A servo turns one jaw of a classroom gripper, and this jaw must turn its partner. The jaw's top layer is needed, which takes the servo's torque, drives the partner and grips.

Datum: the servo axis, jaw shut, x along the finger. The partner's axis is at y = -30.4.
- Partner gear: 16-tooth pitch, module 1.9, 14.5° pressure angle. When shut, it has a tooth gap on the line of centres. Allow 0.3 mm backlash.
- Servo horn underneath: two 2 mm screws, 6.6 mm each side of the axis, on a line 56.25° from x toward the partner. A slim driver must reach the horn's centre screw.
- M3 columns at (30.5, 0) and (58, -9).
- The jaws meet at y = -15.2 and must reach at least 70 mm.
- Loads: 0.18 N m from the servo, up to 11.8 N on one tooth, and 2.5 N along the servo axis at the tip. The jaw's foot is guided sideways.
- Gearing should be visible; 2,000 a year, no tooling.

Cutting gear and finger as one piece removes the joint that would have to carry the servo's torque. Laser-cut clear acrylic, 2.5 mm thick, needs no tool and shows the teeth.

The finger stands in the place of one tooth, which leaves fifteen. Teeth then lie at multiples of 22.5° from the finger, so one falls exactly at 90°, where the partner has its gap. A tooth foot is 2.7 mm wide. With 11.8 N at the tip, 3.85 mm higher, it sees 15 MPa.

The arm is 8 mm wide. Across the first column hole 4.7 mm remains. With the jaw's foot guided, the servo's bearing pushes back with 7 N, 8 mm below the finger, so the section there sees 2.5 N × 30.5 mm + 7 N × 8 mm, or 27 MPa. Where arm meets gear, corners are rounded to 0.3 mm against cracking.

The face is 20 mm long, ends at x = 77.5 and has six notches, 1.4 mm deep, for grip. The horn screws pass 2.2 mm holes, and a 3.3 mm centre hole admits the driver.

CAD program (CadQuery, mm):

```python
"""Driven top gear finger."""

import math
import cadquery as cq

SHEET = 2.5
M3_HOLE = 3.3
M2_HOLE = 2.2
MODULE = 1.9
TEETH = 16
PRESSURE_ANGLE = 14.5  # for slim, blunt teeth
BACKLASH = 0.3  # the teeth still run free with the axes 0.3 too close
FOOT_R = 13.3  # below it the root is one full round
FOOT_WIDTH = 2.7
SHOULDER_R = 16.6  # above it the tip is one full round
CROTCH_ROUND = 0.3
TOOTH_STEP = 360 / TEETH
AXIS_GAP = MODULE * TEETH
ARM_WIDTH = 8.0
KNEE_X = 37.5
TIP_X = 77.5
TIP_WIDTH = 6.0
TIP_ROUND = 1.0
GRIP_Y = -AXIS_GAP / 2
GRIP_LENGTH = 20.0
CRADLE_R = 42.0
NOTCHES = 6
NOTCH_PITCH = 3.0
NOTCH_WIDTH = 1.5
NOTCH_DEPTH = 1.4
COLUMNS = [(30.5, 0.0), (58.0, -9.0)]
HORN_SCREW_R = 6.6
HORN_ANGLE = -2.5 * TOOTH_STEP


def polar(radius, angle):
    return radius * math.cos(math.radians(angle)), radius * math.sin(math.radians(angle))


def flank_point(radius):
    """A point of the involute flank of a tooth that lies along +x."""
    pitch_r = AXIS_GAP / 2
    pressure = math.radians(PRESSURE_ANGLE)
    roll = math.acos(pitch_r * math.cos(pressure) / radius)
    half = (math.pi * MODULE - BACKLASH) / (4 * pitch_r) + math.tan(pressure) - pressure - math.tan(roll) + roll
    return polar(radius, math.degrees(half))


def finger_plate(start):
    """The finger from x = start to its tip, with the serrated face and the holes for both columns."""
    half = ARM_WIDTH / 2
    heel = (TIP_X - GRIP_LENGTH, GRIP_Y)
    finger = (
        cq.Workplane("XY")
        .polyline([(KNEE_X, -half), (start, -half), (start, half), (KNEE_X, half), (TIP_X, GRIP_Y + TIP_WIDTH), (TIP_X, GRIP_Y), heel])
        .radiusArc((KNEE_X, -half), -CRADLE_R)
        .close()
        .extrude(SHEET)
        .edges("|Z").edges(">X").edges(">Y")
        .fillet(TIP_ROUND)
    )
    notches = (
        cq.Workplane("XY")
        .pushPoints([(TIP_X - (k + 1) * NOTCH_PITCH + NOTCH_WIDTH / 2, GRIP_Y) for k in range(NOTCHES)])
        .rect(NOTCH_WIDTH, 2 * NOTCH_DEPTH)
        .extrude(SHEET)
    )
    columns = cq.Workplane("XY").pushPoints(COLUMNS).circle(M3_HOLE / 2).extrude(SHEET)
    return finger.cut(notches).cut(columns)


def gear_finger_plate():
    """A gear whose finger stands in the place of one tooth."""
    flank = [(FOOT_R, FOOT_WIDTH / 2), flank_point(AXIS_GAP / 2), flank_point(SHOULDER_R)]

    def side(tooth, hand):
        angle = (tooth + 1) * TOOTH_STEP
        return [polar(math.hypot(x, y), angle + hand * math.degrees(math.atan2(y, x))) for x, y in flank]

    gear = cq.Workplane("XY").moveTo(*side(0, -1)[0])
    for tooth in range(TEETH - 1):
        rising = side(tooth, -1)
        falling = side(tooth, 1)
        if tooth > 0:
            gear = gear.tangentArcPoint(rising[0], relative=False)
        gear = (
            gear.threePointArc(rising[1], rising[2])
            .tangentArcPoint(falling[2], relative=False)
            .threePointArc(falling[1], falling[0])
        )
    # the gear's outline closes inside the finger
    return (
        gear.close()
        .extrude(SHEET)
        .union(finger_plate(0))
        .edges("|Z")
        .filter(lambda e: abs(abs(e.Center().y) - ARM_WIDTH / 2) < 1e-4 and 0 < e.Center().x < SHOULDER_R)
        .fillet(CROTCH_ROUND)
    )


result = (
    gear_finger_plate()
    .faces(">Z")
    .workplane(origin=(0, 0, SHEET))
    .hole(M3_HOLE)
    .polarArray(HORN_SCREW_R, HORN_ANGLE, 360, 2)
    .hole(M2_HOLE)
)
```
